- A finger slides this latch to free the right end of the roller guard under a robot vacuum.
- Datum: the robot's middle, on the guard's outer face. x runs right, z into the robot, y rearward from the latch's line.
- Guard: floor 1.8 mm thick. Slot from x = 39.1 to 84.5, 12.4 mm wide, with a bulge to y = 8 between x = 50 and 73.7. Ribs at y = ±2.2 guide the latch up to x = 30. Behind the slot, except at the bulge, a step as high as the ribs stands at y = 7.4.
- A cover strip closes the space at z = 6.2.
- A comb's rear face stands at y = -7.6.
- Spring: 4 mm across, its end at x = 14, z = 4.1; it pushes right with 2 N.
- Hook on the housing: ledge at z = 3.6, from x = 89.2 to 92.9. The latch must click over it when the guard swings shut.
- It holds about 2 N of roller and guard, shared with other catches.
- 100,000 a year.

The latch must slide, click shut by itself and be easy to find. It is one ABS moulding, in blue so that the user sees what to move.

Its plate, 41.2 mm long and 12 mm wide, fills the slot but for 4.2 mm, and the slot's ends stop it both ways. A 1.5 mm flange above the guard's floor keeps it from falling out. The flange's front edge stays 0.8 mm from the comb, which leaves room for the gate there.

A tongue 4 mm wide runs inward between the ribs and ends at the spring. At the other end a nose reaches x = 91, 1.8 mm over the hook's ledge, so the 4.2 mm stroke frees it with room to spare. The nose's upper side slants 30° from the vertical, and the hook pushes it back as the guard closes.

A scoop 12 mm long takes the fingertip, and an arrow beside it shows the direction.

CAD program (CadQuery, mm):

```python
"""Right guard latch. Here x runs left from the robot's middle, the guard's outer face lies at z = 3 and the latch's line at y = -67."""

import cadquery as cq

DRAFT = 0.6
GUARD_Z = 3
LATCH_Y = -67
LATCH_SPRING = (4, 28)
LATCH_LOBE = (54.5, 73.5, LATCH_Y - 4, LATCH_Y + 7.8)  # round the finger's scoop; it ends inside the guard's rear wall
LATCH_FRONT = LATCH_Y - 6.8  # its flange's edge takes the gate, and stays 0.8 from the comb


def rect(x0, x1, y0, y1, z, r=0):
    """A rectangular wire at height z, with its corners rounded by r."""
    wire = cq.Wire.makePolygon([cq.Vector(x0, y0, z), cq.Vector(x1, y0, z), cq.Vector(x1, y1, z), cq.Vector(x0, y1, z)], close=True)
    return wire.fillet2D(r, wire.Vertices()) if r else wire


def pad(wire, height, draft=DRAFT):
    """The outline at its full size, drawn along Z and narrowing by the draft."""
    return cq.Workplane(obj=wire).toPending().extrude(height, taper=draft)


def make_guard_latch_left():
    y, low = LATCH_Y, GUARD_Z + 2
    latch = (
        pad(rect(40, 86, LATCH_FRONT, y + 7.2, low, 1), 1.5, 1)
        .union(pad(rect(*LATCH_LOBE, low, 3.5), 1.5, 1))
        .union(pad(rect(43.3, 84.5, y - 6, y + 6, low, 1.5), GUARD_Z - low, 1))
        .union(pad(rect(*LATCH_LOBE, low, 3.5), GUARD_Z - low, 1))
        .union(pad(rect(56, 72, y - 6.5, y + 6.8, low, 1), 4))
        .union(pad(rect(LATCH_SPRING[1] / 2, 44, y - 2, y + 2, low), 4))
        .union(pad(rect(71, 86, y - 2.5, y + 2.5, low), 4))
    )

    nose = [(91, low + 1.8), (91, low + 2.2), (89.25, low + 5.2), (88, low + 5.2), (88, low + 4)]  # its lead-in slants 30 degrees
    latch = latch.union(
        cq.Workplane("XZ", origin=(0, y, 0))
        .polyline([(85, low + 1.8), *nose, (85, low + 4)])
        .close()
        .extrude(2.4, both=True)
    )

    # the finger's scoop
    scoop = cq.Solid.makeLoft(
        [rect(58, 70, y - 4.5, y + 7, GUARD_Z, 1.5), rect(58.6, 69.4, y - 4.1, y + 3, low + 2.6, 1.5)],
        True,
    )
    arrow = (
        cq.Workplane("XY", origin=(0, 0, GUARD_Z))
        .polyline([(48, y), (51.5, y - 2), (51.5, y + 2)])
        .close()
        .extrude(0.3)
    )
    return latch.cut(cq.Workplane(obj=scoop)).cut(arrow)


result = make_guard_latch_left().mirror("YZ")
```
